The touch console on a robot's top shelf is a small closed housing, and this is its right-hand cheek, seen from behind. Datum is the middle of the housing's front edge, at shelf height. The front-and-top sheet is 215 mm wide and fits between the cheeks; it rises from the front edge at 60 degrees to the horizontal, up to 120 mm, then runs level to the rear. A removable back, 1.5 mm thick, closes the housing at 118 mm depth. M4 screws come up through the shelf 96 mm to the side, 26 and 92 mm behind the front edge, and others come through the back, also 96 mm to the side, 25 and 98 mm up. Nobody can hold a nut inside once it is closed. An emergency button on top, 44 mm to this side, may be struck with 100 N. It is wiped daily; 200 a year.

The cheek is 1.5 mm 304, laser-cut and folded, and welds to the front sheet along slope and top. Its outer face lies 109 mm from the middle, so the 215 mm sheet just fits between the two cheeks.

Shelf and back each need a face to pull against. A foot and a rear flange therefore fold inward, both reaching 22 mm in from the outer face. They carry M4 clinch nuts in 5.4 mm holes, since no spanner gets inside. The rear flange's outer face lies at 116.5 mm, so the 1.5 mm back ends flush at 118.

The foot starts 10 mm behind the front edge and stops 2.5 mm before the rear flange, so the two folds never touch. The cheek stands upright on its foot and takes its share of a 100 N blow on the button along the sheet. The piece is small and stiff enough to tumble.

The model, in build123d:

```python
"""Console right side."""

import math
from build123d import *

UP = (0, 0, 1)
REAR = (0, 1, 0)
CONSOLE_W = 218
CONSOLE_DEEP = 118
CONSOLE_H = 120
CONSOLE_SLOPE = 60
CONSOLE_T = 1.5
CONSOLE_RUN = CONSOLE_H / math.tan(math.radians(CONSOLE_SLOPE))
CONSOLE_FLANGE, CONSOLE_SCREW_X, CONSOLE_FEET, CONSOLE_BACK_Z = 22, 96, (26, 92), (25, 98)
CLINCH = {3: (4.2, 6.3, 1.5), 4: (5.4, 7.9, 2), 5: (6.4, 8.7, 2), 8: (10.5, 12.7, 5.5)}  # shank, body, height


def holes(points, d, plane=Plane.XY, depth=200):
    """Round holes at points of a plane, depth to each side of it."""
    with Locations(plane):
        with Locations(*points):
            Cylinder(d / 2, 2 * depth, mode=Mode.SUBTRACT)


def folded(plane, middle, t):
    """Section of sheet t thick along its middle line, bent with an inner radius of t."""
    points = [Vector(p) for p in middle]
    normals = [(b - a).normalized().cross(Vector(0, 0, -1)) for a, b in zip(points, points[1:])]
    pairs = list(zip(normals[:1] + normals, normals + normals[-1:]))
    mitres = [(a + b) * (t / 2 / (1 + a.dot(b))) for a, b in pairs]
    with BuildSketch(plane) as section:
        with BuildLine():
            Polyline(*[p + m for p, m in zip(points, mitres)], *[p - m for p, m in zip(points, mitres)][::-1], close=True)
        make_face()
        for p, m, (a, b) in list(zip(points, mitres, pairs))[1:-1]:
            inward = m * math.copysign(1, a.cross(b).Z)
            fillet(section.vertices().sort_by_distance(p + inward)[0], t)
            fillet(section.vertices().sort_by_distance(p - inward)[0], 2 * t)
    return section.sketch


def make_console_left_side():
    t, x = CONSOLE_T, CONSOLE_W / 2
    back, toe = CONSOLE_DEEP - t, 2 * t / math.tan(math.radians(CONSOLE_SLOPE))
    with BuildPart() as side:
        with BuildSketch(Plane.YZ.offset(x)):
            Polygon((toe, 2 * t), (back - 2 * t, 2 * t), (back - 2 * t, CONSOLE_H), (CONSOLE_RUN, CONSOLE_H), align=None)
        extrude(amount=-t)
        extrude(folded(Plane.XZ.offset(-10), [(x - t / 2, 8), (x - t / 2, t / 2), (x - CONSOLE_FLANGE, t / 2)], t), amount=back - 14, dir=REAR)
        extrude(folded(Plane.XY.offset(4), [(x - t / 2, back - 8), (x - t / 2, back - t / 2), (x - CONSOLE_FLANGE, back - t / 2)], t), amount=CONSOLE_H - 8, dir=UP)
        holes([(CONSOLE_SCREW_X, y) for y in CONSOLE_FEET], CLINCH[4][0], depth=5)
        holes([(CONSOLE_SCREW_X, z) for z in CONSOLE_BACK_Z], CLINCH[4][0], Plane.XZ.offset(-back), 5)
    return side.part


with BuildPart() as side:
    add(make_console_left_side())
    mirror(about=Plane.YZ, mode=Mode.REPLACE)

result = side.part
```
